- Front half of a toy robot's torso; its outside is a visible white face. 100,000 a year, indoor use by children.
- Datum: floor z = 0, neck axis x = y = 0, front is −y. It meets the rear half at y = 0, in a rebate starting 0.75 mm under the skin and 0.9 deep.
- Outer form, half-width / front reach: 26/23 at z 9.5, 37/34.5 at z 41, 40/32.3 at z 62, 31/16 at z 80.
- A V-shaped chest insert fills the middle from z 45 to the neck, fitted from inside.
- Three 8 mm sensor lenses at x 0 and ±10.2, z 39.6; flanges seat at y −31.4.
- Fixings (x, z; face y): neck, 2.6 mm screws, ±27.5, 74.3; −1; a cup on the neck, 3.5 mm deep and 5.36 across at its floor, presses onto each of these bosses. Chassis, 2.6 mm, ±26, 31 and 2 mm, ±26, 38.5; −16.5. Sensor board, 2 mm, ±15.5, 51; −24.5.
- The chassis, a cross member with a cover, passes below z 25 from y −16.5 rearward, and beyond x ±28.8 from y −20.8 rearward: there its top lies below z 20.8 as far as y −15.4, then rises to z 26.2 at y −11.
- Loads: 25 N down at each neck fixing, 25 N rearward at each board fixing.

The piece is a deep shell full of fixings with a face that people look at, so I mould it in ABS and pull everything along y. All bosses and holes then point the same way and the mould needs no slides.

The wall is 1.6 mm. A tongue from 0.85 to 1.56 mm under the skin and 0.8 high enters the rear half's rebate and aligns the seam. The eight bosses are 5.4 mm across for the 2.6 mm screws and 4.2 for the 2 mm ones, with pilots of 2.1 and 1.6. Each pilot runs on down to the wall; a solid boss root would leave a sink mark on the white face.

Behind the sensor holes I leave a rounded pad, 30.4 × 10 mm, whose flat back at y −31.4 seats all three lens flanges, since the shell itself is curved. The pad alone would seat only the middle one flat: the outer two flanges, 9 mm across, reach x ±14.7, where the curved wall stands about 0.2 mm behind the pad's back. So I cut the flat on into the wall, to x ±15.3, which leaves the wall 1.4 mm thick there. The pad also makes the face 3 mm thick, and its four solid corners between the holes would sink like an uncored boss. Each has a blind hole from behind, 2 mm across, at x ±5.1, z 36.5 and 42.7; like the pilots it runs down to the wall, here about 1.3 deep. The sensor holes are 8.15 mm. Panel lines 0.3 deep run round the chest, 0.5 wide, and the shoulders, 0.3 wide.

The model, in build123d:

```python
"""Torso front."""

import math
from bisect import bisect
from functools import cache
from itertools import accumulate
from build123d import *

WALL = 1.6  # shells
DRAFT = 0.7  # degrees on bosses and ribs
SHUT_OFF = 3  # degrees on the edges of long windows, where the halves of a mould shut on each other
GAP = 0.15  # between mouldings
LIP_FROM, LIP_HIGH = 0.8, 0.8  # tongue round the torso's seam
GROOVE_WIDE, GROOVE_DEEP = 0.5, 0.3  # panel lines
SMALL, LARGE = 2.0, 2.6  # thread-forming screws
PILOT = {SMALL: 1.6, LARGE: 2.1}
BOSS = {SMALL: 4.2, LARGE: 5.4}
NECK_EAR_T = 2.0
TORSO_HALF = ((9.5, 26, 23, 28, 2.6), (13, 31, 28.3, 32, 2.6), (19.5, 35, 32, 35, 2.6), (28, 36.7, 33.8, 36, 2.55), (41, 37, 34.5, 36, 2.5), (52, 39, 34.3, 36, 2.35),
              (62, 40, 32.3, 35, 2.25), (70, 39.3, 28.7, 33.5, 2.2), (76, 36.5, 23, 31, 2.15), (80, 31, 16, 28, 2.1), (85, 16, 7.5, 17, 2))
TORSO_ROWS = tuple((z, -wide, wide, *rest) for z, wide, *rest in TORSO_HALF)
BACK_ROWS = tuple((z, -wide, wide, rear, rear, 2.9) for z, wide, _, rear, _ in TORSO_HALF)  # the back is squarer than the chest
BIB = ((0, 45.2), (4.6, 45.6), (7.4, 48.7), (8.5, 57), (10.6, 63), (14.2, 68.2), (20, 74.7), (23.6, 79.5), (24.4, 84), (22, 91), (0, 95))
CHEST_LINES = (((0, 33.7), (13, 34), (19.5, 35.8), (21.8, 42.5), (22.3, 53), (24.3, 62.6), (28.3, 69.5), (32.6, 75), (36, 80), (30, 92), (0, 98)),
               ((0, 27.8), (15, 27.9), (23, 30), (25.8, 37), (26.6, 54), (28.6, 64.3), (32.2, 69.8), (35.5, 74.4), (39, 79), (33, 95), (0, 102)))
BACK_LINES_Z = 60  # the lines end here on the back
SHOULDER_LINE = ((35.2, 46), (35.6, 57), (36.5, 65), (37.8, 71), (39.5, 75))
SENSOR_Z = 39.6
SENSOR_PITCH = 10.2
SENSOR_D = 8
SENSOR_SEAT_Y = -31.4
SENSOR_BOARD_Y = -24.5
SENSOR_SCREWS = [(15.5, 51), (-15.5, 51)]
UPPER_SCREWS = [(27.5, 74.3), (-27.5, 74.3)]  # through the neck's ears
LOWER_SCREWS = [(26, 31), (-26, 31)]  # through the cross member's lugs
CHEST_SCREWS = [(x, z + 7.5) for x, z in LOWER_SCREWS]  # hold the chest on those lugs while the back is open
TUB_FRONT = -16.5
TUB_REAR = 25.5
TUB_TOP = 25
TUB_END_X = 28.8
TUB_END_Y = -20.8
HOOD_T = 1.2  # the cover lies on the cross member's rim
HOOD = ((TUB_END_Y + 0.3, 19.8, 3.8), (-15.4, 20.8, 1.6), (-11, TUB_TOP + HOOD_T, 3))  # y, z, radius: its round nose, and the rise over the motor
HOOD_X = 30.3
AXES = {"x": Vector(1, 0, 0), "y": Vector(0, 1, 0), "z": Vector(0, 0, 1)}
CUT = Mode.SUBTRACT


def spot(axis, s, u, v):
    return Vector({"x": (s, u, v), "y": (u, s, v), "z": (u, v, s)}[axis])


def slope(length, draft=DRAFT):
    return abs(length) * math.tan(math.radians(draft))


def box(xs, ys, zs):
    return Solid.make_box(*(abs(b - a) for a, b in (xs, ys, zs)), Plane((min(xs), min(ys), min(zs))))


def beside(axis, start, end):
    """All that lies between two planes."""
    return box(*((start, end) if k == axis else (-200, 200) for k in "xyz"))


def rod(axis, at, start, end, d, draft=0.0):
    """A round feature of diameter d at its start; it widens toward its end by the draft."""
    plane = Plane(spot(axis, start, *at), z_dir=AXES[axis] * (end - start))
    if not draft:
        return Solid.make_cylinder(d / 2, abs(end - start), plane)
    return Solid.make_cone(d / 2, d / 2 + slope(end - start, draft), abs(end - start), plane)


def corners(axis, s, points, grow=0.0):
    """A closed outline through corners (u, v) or (u, v, radius), moved outward by grow."""
    flat = [Vector(p[0], p[1]) for p in points]
    turn = math.copysign(1, sum(a.cross(b).Z for a, b in zip(flat, flat[1:] + flat[:1])))
    place = lambda p: spot(axis, s, p.X, p.Y)
    ends, edges = [], []
    for k, p in enumerate(flat):
        a, b = (p - flat[k - 1]).normalized(), (flat[(k + 1) % len(flat)] - p).normalized()
        p = p + Vector(a.Y + b.Y, -a.X - b.X) * (turn * grow / (1 + a.dot(b)))
        if len(points[k]) > 2:
            r, half = max(points[k][2] + grow * math.copysign(1, turn * a.cross(b).Z), 0.3), math.acos(a.dot(b)) / 2
            ends.append((p - a * (r * math.tan(half)), p + (b - a).normalized() * (r / math.cos(half) - r), p + b * (r * math.tan(half))))
        else:
            ends.append((p,))
    for here, ahead in zip(ends, ends[1:] + ends[:1]):
        edges += [Edge.make_three_point_arc(*map(place, here))] if len(here) > 1 else []
        edges.append(Edge.make_line(place(here[-1]), place(ahead[0])))
    return Wire(edges)


def curve(axis, s, half, grow=0.0):
    """A smooth closed outline from its half on the plus side, moved outward by grow; a point's third size lifts it along the axis."""
    points = (*half, *((-u, *rest) for u, *rest in half[-2:0:-1]))
    flat, levels = [Vector(*p[:2]) for p in points], [s + sum(p[2:]) for p in points]
    turn = math.copysign(1, sum(a.cross(b).Z for a, b in zip(flat, flat[1:] + flat[:1])))
    ways = [(b - a).normalized() for a, b in zip(flat, flat[1:] + flat[:1])]
    moved = [p + Vector(a.Y + b.Y, -a.X - b.X).normalized() * (turn * grow) for p, a, b in zip(flat, ways[-1:] + ways, ways)]
    steps = [0, *accumulate((b - a).length ** 0.7 for a, b in zip(flat, flat[1:] + flat[:1]))]
    return Wire([Edge.make_spline([spot(axis, level, p.X, p.Y) for level, p in zip(levels, moved)], periodic=True, parameters=steps)])


def prism(axis, points, start, end, grow=0.0, draft=0.0, outline=corners):
    """An outline at start, drawn out to end; it widens on the way by the draft."""
    first = outline(axis, start, points, grow)
    if not draft:
        return Solid.extrude(Face(first), AXES[axis] * (end - start))
    return Solid.make_loft([first, outline(axis, end, points, grow + slope(end - start, draft))], ruled=True)


def rect(us, vs, *radius):
    return [(u, v, *radius) for u, v in ((us[0], vs[0]), (us[1], vs[0]), (us[1], vs[1]), (us[0], vs[1]))]


def around(middle, size):
    return middle - size / 2, middle + size / 2


def strip(points, width):
    """The outline of a band of even width along a line of points."""
    flat = [Vector(*p) for p in points]
    ways = [(b - a).normalized() for a, b in zip(flat, flat[1:])]
    sides = [Vector(a.Y + b.Y, -a.X - b.X) * (width / 2 / (1 + a.dot(b))) for a, b in zip(ways[:1] + ways, ways + ways[-1:])]
    return [(q.X, q.Y) for q in (*(p + n for p, n in zip(flat, sides)), *(p - n for p, n in zip(flat[::-1], sides[::-1])))]


def turned(points):
    """A section (radius, z) revolved about z."""
    return Solid.revolve(Face(corners("y", 0, points)), 360, Axis.Z)


def boss(axis, at, face, root, screw=SMALL):
    return rod(axis, at, face, root, BOSS[screw], DRAFT)


def pilot(axis, at, face, floor, screw=SMALL):
    """The cored hole for a thread-forming screw, with its lead-in."""
    r, deep = PILOT[screw] / 2, abs(floor - face)
    hole = turned([(0, -0.01), (r + 0.3, -0.01), (r, 0.3), (r - slope(deep, 0.55), deep), (0, deep)])
    return hole.moved(Plane(spot(axis, face, *at), z_dir=AXES[axis] * (floor - face)).location)


def blend(xs, ys):
    """A smooth curve through the points that never overshoots them."""
    rates = [(b - a) / (q - p) for a, b, p, q in zip(ys, ys[1:], xs, xs[1:])]
    slopes = [rates[0], *(2 * p * q / (p + q) if p * q > 0 else 0 for p, q in zip(rates, rates[1:])), rates[-1]]

    def value(x):
        k = min(max(bisect(xs, x) - 1, 0), len(xs) - 2)
        h = xs[k + 1] - xs[k]
        t = (x - xs[k]) / h
        return (1 + 2 * t) * (1 - t) ** 2 * ys[k] + t * (1 - t) ** 2 * h * slopes[k] + t * t * (3 - 2 * t) * ys[k + 1] + t * t * (t - 1) * h * slopes[k + 1]
    return value


@cache
def stations(rows, depth, count):
    """Rows at even steps along a body that lies depth under the given one."""
    along = [r[0] for r in rows]
    curves = [blend(along, [r[i] for r in rows]) for i in range(1, 6)]
    turns = [math.radians(a) for a in range(-88, 89, 4)]
    pick = max if depth < 0 else min

    def sunk(curve, s, way):
        return way * pick(way * curve(min(max(s + depth * math.sin(t), along[0]), along[-1])) - depth * math.cos(t) for t in turns)
    first, last = along[0] + depth, along[-1] - depth
    row = lambda s: (s, sunk(curves[0], s, -1), *(sunk(c, s, 1) for c in curves[1:4]), curves[4](s))
    fine = [row(first + (last - first) * k / 300) for k in range(301)]
    run = [0, *accumulate(math.hypot(b[0] - a[0], max(abs(v - u) for u, v in zip(a[1:5], b[1:5]))) for a, b in zip(fine, fine[1:]))]
    place = blend(run, [r[0] for r in fine])
    return [row(place(run[-1] * k / (count - 1))) for k in range(count)]


def half_section(place, low, high, reach, power, past):
    """Half a superellipse that leans in from the parting line by the draft."""
    mid, half = (low + high) / 2, (high - low) / 2
    lean = math.tan(math.radians(2)) * abs(reach)
    turns = [k * math.pi / 400 for k in range(401)]
    rise = [abs(math.sin(t)) ** (2 / power) if 0 < k < 400 else 0 for k, t in enumerate(turns)]
    fine = [(mid + (half - lean * r) * math.copysign(abs(math.cos(t)) ** (2 / power), math.cos(t)), past + (reach - past) * r) for t, r in zip(turns, rise)]
    run = [0, *accumulate(map(math.dist, fine, fine[1:]))]
    spots = [(bisect(run, s := run[-1] * k / 12) - 1, s) for k in range(1, 12)]
    points = [place(*fine[0]), *(place(*(a + (b - a) * (s - run[i]) / (run[i + 1] - run[i]) for a, b in zip(fine[i], fine[i + 1]))) for i, s in spots), place(*fine[-1])]
    ways = [(place(-lean, way * reach) - place(0, 0)).normalized() * (run[-1] / 12) for way in (1, -1)]
    return Wire([Edge.make_spline(points, ways, parameters=list(range(13)), scale=False), Edge.make_line(points[-1], points[0])])


@cache
def skin(rows, axes, side, depth=0.0, count=25):
    """The half of a body on one side of its parting plane, or what lies depth under its surface; it runs a little past that plane.
    Rows: (along, from, to, reach on the minus side, reach on the plus side, fullness); axes: along, across, pull."""
    a, u, v = (AXES[k] for k in axes)
    past = -side * (0.3 + 0.1 * depth)
    leans = (side * slope(1), *[0] * (count - 2), -side * slope(1))  # the flat ends have draft too
    return Solid.make_loft([half_section(lambda p, q: a * (s + lean * q) + u * p + v * q, low, high, plus if side > 0 else -minus, power, past)
                            for lean, (s, low, high, minus, plus, power) in zip(leans, stations(rows, depth, count))])


def torso(side, depth=0.0):
    return skin(TORSO_ROWS if side < 0 else BACK_ROWS, "zxy", side, depth, 27)


def seam(rows, axes, depth, start, end):
    """The outline of a body in its parting plane, depth under the surface, drawn out along the pull."""
    a, u, v = (AXES[k] for k in axes)
    low, high = ([a * row[0] + u * row[k] + v * start for row in stations(rows, depth, 41)] for k in (1, 2))
    edges = [Edge.make_spline(low), Edge.make_line(low[-1], high[-1]), Edge.make_spline(high[::-1]), Edge.make_line(high[0], low[0])]
    return Solid.extrude(Face(Wire(edges)), v * (end - start))


def tongue(rows, axes):
    return seam(rows, axes, LIP_FROM + 0.05, 0, LIP_HIGH) - seam(rows, axes, WALL - 0.04, -1, 2 * LIP_HIGH)


def rebate(rows, axes):
    return seam(rows, axes, LIP_FROM - 0.05, -1, LIP_HIGH + 0.1)


def bib_window(grow):
    return prism("y", BIB, -38, 2, grow - 0.1, DRAFT, curve)


def hood(depth=0.0, lean=0.0):
    """All that lies under the chassis cover's outside, from depth on; its top may rise toward the rear."""
    rear = TUB_REAR + 20
    return prism("x", [(TUB_END_Y - 0.1, -5), *HOOD, (rear, HOOD[-1][1] + slope(rear - HOOD[-1][0], lean)), (rear, -5)], -60, 60, -depth)


def tub_notch(side, grow=0.0):
    """Where the cross member and its cover pass through a shell."""
    def cut(xs, top, y, draft):
        return prism("y", rect(xs, (-4, top)), y + side * grow, -side * 2, grow, draft)
    if side > 0:
        return cut((-45, 45), TUB_TOP + HOOD_T + GAP, TUB_REAR + GAP, SHUT_OFF)
    ends = [cut((s * (TUB_END_X - GAP), s * 55), 40, TUB_END_Y - 1, SHUT_OFF) & hood(-GAP - grow, SHUT_OFF) for s in (1, -1)]
    return cut((-HOOD_X, HOOD_X), TUB_TOP + 0.1, TUB_FRONT - 0.05, DRAFT).fuse(*ends).clean()


def panel_lines(side):
    """The two lines round the chest and the one round each shoulder."""
    bands = [prism("y", line, side * 40, -side, GROOVE_WIDE / 2, outline=curve) - prism("y", line, side * 41, -side * 2, -GROOVE_WIDE / 2, outline=curve) for line in CHEST_LINES]
    bands += [prism("y", strip([(s * x, z) for x, z in SHOULDER_LINE], GROOVE_WIDE * 0.6), side * 40, -side) for s in (1, -1)]
    if side > 0:
        bands = [band - beside("z", 0, BACK_LINES_Z) for band in bands]
    return [band - torso(side, GROOVE_DEEP) for band in bands]


def torso_shell(side, bosses=()):
    with BuildPart() as shell:
        add(torso(side))
        add(torso(side, WALL) - bosses, mode=CUT)
        add(beside("y", 0, -side * 5), mode=CUT)
        for line in panel_lines(side):
            add(line, mode=CUT)
        add(tongue(TORSO_ROWS, "zxy") if side < 0 else rebate(TORSO_ROWS, "zxy"), mode=Mode.ADD if side < 0 else CUT)
        add(tub_notch(side), mode=CUT)
    return shell.part


SENSORS = [(k * SENSOR_PITCH, SENSOR_Z) for k in (-1, 0, 1)]

pad_outline = rect(around(0, 2 * SENSOR_PITCH + 10), around(SENSOR_Z, 10), 4.8)
cores = [(s * SENSOR_PITCH / 2, SENSOR_Z + t * 3.1) for s in (1, -1) for t in (1, -1)]  # in the pad's solid corners, so that the face doesn't sink
pad = prism("y", pad_outline, SENSOR_SEAT_Y + 0.1, -36) - [rod("y", at, SENSOR_SEAT_Y + 0.2, -37, 2, -0.55) for at in cores]  # its back is cut flat below
screws = [*((at, -NECK_EAR_T / 2, LARGE) for at in UPPER_SCREWS), *((at, TUB_FRONT, LARGE) for at in LOWER_SCREWS),
          *((at, TUB_FRONT, SMALL) for at in CHEST_SCREWS), *((at, SENSOR_BOARD_Y, SMALL) for at in SENSOR_SCREWS)]
with BuildPart() as shell:
    add(torso_shell(-1, [pad, *(boss("y", at, face, -36, screw) - pilot("y", at, face, -37, screw) for at, face, screw in screws)]))  # cored down to the wall
    add([bib_window(0), *(rod("y", at, -36, -30, SENSOR_D + 0.15, DRAFT) for at in SENSORS)], mode=CUT)
    add(prism("y", pad_outline, SENSOR_SEAT_Y, -30, 0.1, DRAFT), mode=CUT)  # one flat seat for all three flanges, on into the curved wall at both ends

result = shell.part
```
